We need a plate that carries a small servo motor on a gear case and keeps its pinion in mesh. Datum is the driven gear's axis, in mm, x across and z up. The motor's axis is at (−11.8, 25.4), exactly 28 from the datum. The motor has a 40 square flange 6 thick, a 30 pilot 1.5 long, a pinion 26 across its tips and two M4 × 12 screws on a 46 circle, at 45° and 225°. The case has M4 threads at x −28.5 and 15.5, z −21 and 45, and two 4 mm dowels at (−29.5, −2) and (15.5, 33). A nut, 15 across its corners, and its shaft end stand 5 out of the case at the datum. Grease must stay in. Motor torque peaks at 1.67 N m, and 1,500 plates a year are wanted.

Gear mesh depends on the 28 mm between the axes, so the plate is located by its dowels and not by its screws. One dowel hole is round. The other is a slot that points at the first, so small errors in pitch don't jam it.

I mill it from 7 mm 6061-T6 plate, 58 × 80 mm, then tumble and paint it, with the bores, the threads and the seats of case and motor masked. The thickness gives the motor's M4 screws 6 mm of thread, with 1 mm to spare. It also allows a blind pocket, 17 mm wide and 5.5 mm deep, over the nut. The 1.5 mm floor left there keeps the grease in. Liquid gasket seals the plate to the case and the motor to the plate.

The four fixing screws are sunk 4.4 mm, because one of them lies under a corner of the motor's flange. An M4 head is up to 4 mm high, so a sink of 4 mm would leave nothing for tolerance, and a head that stands proud tilts the motor. The sinks leave 2.6 mm under the heads. The pilot bore goes right through, so the pinion can enter with the motor.

The part in CadQuery (millimetres):

```python
"""Roll motor plate. The driven gear's axis, the brief's datum, is at x 77.5, y -36, and the brief's z is y here.
The plate lies on the case at z = 0 and carries the motor at z = 7."""

import math
import cadquery as cq


def polar(r, angle, centre=(0, 0)):
    return centre[0] + r * math.cos(math.radians(angle)), centre[1] + r * math.sin(math.radians(angle))


def ring(d, count, first=0, centre=(0, 0)):
    """Spots on a bolt circle."""
    return [polar(d / 2, first + 360 * k / count, centre) for k in range(count)]


def corners(u0, u1, v0, v1):
    return [(u0, v0), (u1, v0), (u1, v1), (u0, v1)]


LEAD = 0.5
CLEAR = {3: 3.4, 4: 4.5, 5: 5.5, 6: 6.6, 8: 9, 10: 11, 16: 18}
MINI_PILOT, MINI_CIRCLE, MINI_M = 30, 46, 4
DOWEL_PLAY, DOWEL_RUN = 0.03, 0.5  # across a dowel, and each way along its slot
MODULE = 1
PINION_TEETH = 24
WHEEL_TEETH = 32
ROLL_PINION, ROLL_MESH = (77.5, -36), 115
ROLL_MOTOR = polar(MODULE * (PINION_TEETH + WHEEL_TEETH) / 2, ROLL_MESH, ROLL_PINION)
ROLL_PLATE_T, ROLL_PLATE_SPOTS, ROLL_PLATE_PINS = 7, corners(49, 93, -57, 9), [(48, -38), (93, -3)]

# The slot points at the first dowel, so that its own dowel only clocks the piece
first, second = ROLL_PLATE_PINS
slot_angle = math.degrees(math.atan2(second[1] - first[1], second[0] - first[0]))
slot_width = 4 + DOWEL_PLAY

plate = (
    cq.Workplane("XY")
    .center(71, -24)
    .rect(58, 80)
    .extrude(ROLL_PLATE_T)
    .edges("|Z")
    .fillet(6)
)

# motor pilot and second dowel, with their lead-ins
plate = (
    plate.faces(">Z")
    .workplane(origin=(0, 0, 0))
    .pushPoints([ROLL_MOTOR])
    .hole(MINI_PILOT)
    .pushPoints([second])
    .slot2D(2 * DOWEL_RUN + slot_width, slot_width, slot_angle)
    .cutThruAll()
    .faces("<Z")
    .edges(cq.selectors.BoxSelector((43, -63, -1), (99, 15, 1), boundingbox=True))
    .chamfer(LEAD)
)

# screws, motor threads and first dowel
plate = (
    plate.faces(">Z")
    .workplane(origin=(0, 0, 0))
    .pushPoints(ROLL_PLATE_SPOTS)
    .cboreHole(CLEAR[4], 7.5, 4.4)
    .pushPoints(ring(MINI_CIRCLE, 2, 45, ROLL_MOTOR))
    .hole(MINI_M)
    .pushPoints([first])
    .hole(4)
)

# nut room
nut_room = cq.Workplane("XY").center(*ROLL_PINION).circle(17 / 2).extrude(5.5)

result = plate.cut(nut_room)
```
